A hospital roll container needs loose shelves that staff can lift out for washing.

- Datum: the centre of the shelf's resting plane; x across the container, y along it.
- Each shelf rests at both ends on steel angles, whose horizontal legs reach 25 mm inward from y = ±520. Their upright legs are 3 mm thick and rise 22 mm above the resting plane, and they keep the shelf from sliding along y. Across the container, only the side wall, about 53 mm away, and the rims of the shut doors, 34 mm away, stop it.
- At assembly the shelf is lifted over those legs and passed through an end opening 796 mm wide. A riveted panel then closes that opening, and staff take the shelf out through the doorway in one long side, 1,040 mm wide.
- Load: 40 kg, spread out.
- Goods must not slide off while the carrier brakes or turns.
- Wet cleaning after each trip, by hand or in a washer.
- 80 a year.

Someone has to lift this shelf out, so weight matters: aluminium 5052, 1.9 mm thick. It is left bare, so it needs a mild detergent. It is laser-cut and folded into a shallow tray.

At 792 × 1,030 mm it passes the end opening with 2 mm on each side and sits between the upright legs with 2 mm at each end. It passes the doorway with 5 mm at each end.

On plain angles nothing holds the shelf across the container when the doors are open, and goods dragged against its rim can pull it off. So the angles' designer is asked for two stops on each horizontal leg, of the angle's own steel: 10 mm high, 3 mm thick and 20 mm long along y, with their inner faces at x = ±398 and their welds on the outer side. The shelf lies between them with 2 mm on each side. Its bend takes up the lowest 4 mm, so the upper 6 mm of each stop meet the upright rim. To come out, the shelf is lifted over the stops. The angles are still drawn without them, and no shelf may go into use until they are welded on.

All four edges fold up by 25 mm. The rims keep goods on board, and the two long ones carry the load between the angles. For 400 N over a span of about 1,010 mm, the bending moment is 50 N·m. The tray's section has 17,300 mm⁴, which gives 67 MPa at the rims' upper edge and about 4 mm of sag. The flat middle sags somewhat more between the rims, which spread goods tolerate.

The corners are left open where the folds meet. That avoids welding, and wash water can run out there when the shelf is tipped. Lying on its angles it keeps a puddle, since its middle sags below the corners.

Hands lift and wipe the shelf by its rims, where sharp edges and square corners would cut them. So the rims' free upper corners are rounded to 3 mm, and all cut edges are deburred on both faces before folding.

CAD program (build123d, mm):

```python
"""Shelf."""

from functools import cache
from build123d import *

T_SKIN = 1.21
T_SHEET = 1.9
T_TRAY = 3.04
CART_W = 900
CART_L = 1100
POST_W = 30
OPEN_W, OPEN_L = CART_W - 2 * POST_W, CART_L - 2 * POST_W
REBATE_W = 22
LEDGE_T = 3
SHELF_PLAY = 2  # on each side, to the end opening, the angles' upright legs and their stops
RIM_CORNER_R = 3  # hands lift the shelf by its rims; all cut edges are deburred too
Z = Vector(0, 0, 1)
SIDES = (-1, 1)


def figure(*corners, plane=Plane.XY):
    """A closed sketch; a corner given as (x, y, r) is rounded."""
    with BuildSketch() as sketch:
        with BuildLine():
            Polyline(*[corner[:2] for corner in corners], close=True)
        make_face()
        for corner in corners:
            if len(corner) == 3:
                fillet(sketch.vertices().sort_by_distance((*corner[:2], 0))[0], corner[2])
    return plane * sketch.sketch


def fold(path, t, r, plane=Plane.XY):
    """The section of a bent sheet: the metal lies left of path, and r is the inside radius."""
    points = [Vector(*p) for p in path]
    lefts = [Z.cross(b - a).normalized() for a, b in zip(points, points[1:])]
    near, far = [], []
    for k, point in enumerate(points):
        before, after = lefts[max(k - 1, 0)], lefts[min(k, len(lefts) - 1)]
        other = point + (before + after) * t / (1 + before.dot(after))
        turn = before.cross(after).Z
        radii = [(), ()] if abs(turn) < 1e-6 else [(r + t,), (r,)] if turn > 0 else [(r,), (r + t,)]
        near.append((point.X, point.Y, *radii[0]))
        far.append((other.X, other.Y, *radii[1]))
    return figure(*near, *far[::-1], plane=plane)


def slab(x0, x1, y0, y1, z0, z1, mode=Mode.ADD):
    with Locations(((x0 + x1) / 2, (y0 + y1) / 2, (z0 + z1) / 2)):
        Box(abs(x1 - x0), abs(y1 - y0), abs(z1 - z0), mode=mode)


def pan(length, width, depth, t, closed=False):
    """A sheet with four edges folded up, relieved at the corners; closed: all four walls run on to the corners."""
    r = pan_radius(t)
    relief = r + 1.5 * t
    for plane, across, along in ((Plane.XZ, length, width), (Plane.YZ, width, length)):
        section = fold([(-across / 2, depth), (-across / 2, 0), (across / 2, 0), (across / 2, depth)], t, r, plane)
        extrude(section, amount=along / 2 - relief, both=True)
    if closed:
        for side in SIDES:
            slab(side * length / 2, side * (length / 2 - t), t + 0.3 - width / 2, width / 2 - t - 0.3, relief + t, depth)
            slab(t + 0.3 - length / 2, length / 2 - t - 0.3, side * width / 2, side * (width / 2 - t), relief + t, depth)


def pan_radius(t):
    return {T_SKIN: 1.3, T_SHEET: 2, T_TRAY: 3.2}[t]


@cache
def make_shelf():
    with BuildPart() as shelf:
        pan(OPEN_W - 2 * (REBATE_W + SHELF_PLAY), OPEN_L - 2 * (LEDGE_T + SHELF_PLAY), 25, T_SHEET)
        fillet([edge for edge in shelf.edges().group_by(Axis.Z)[-1] if edge.length < 2 * T_SHEET], RIM_CORNER_R)  # the rims' free corners
    return shelf.part


result = make_shelf()
```
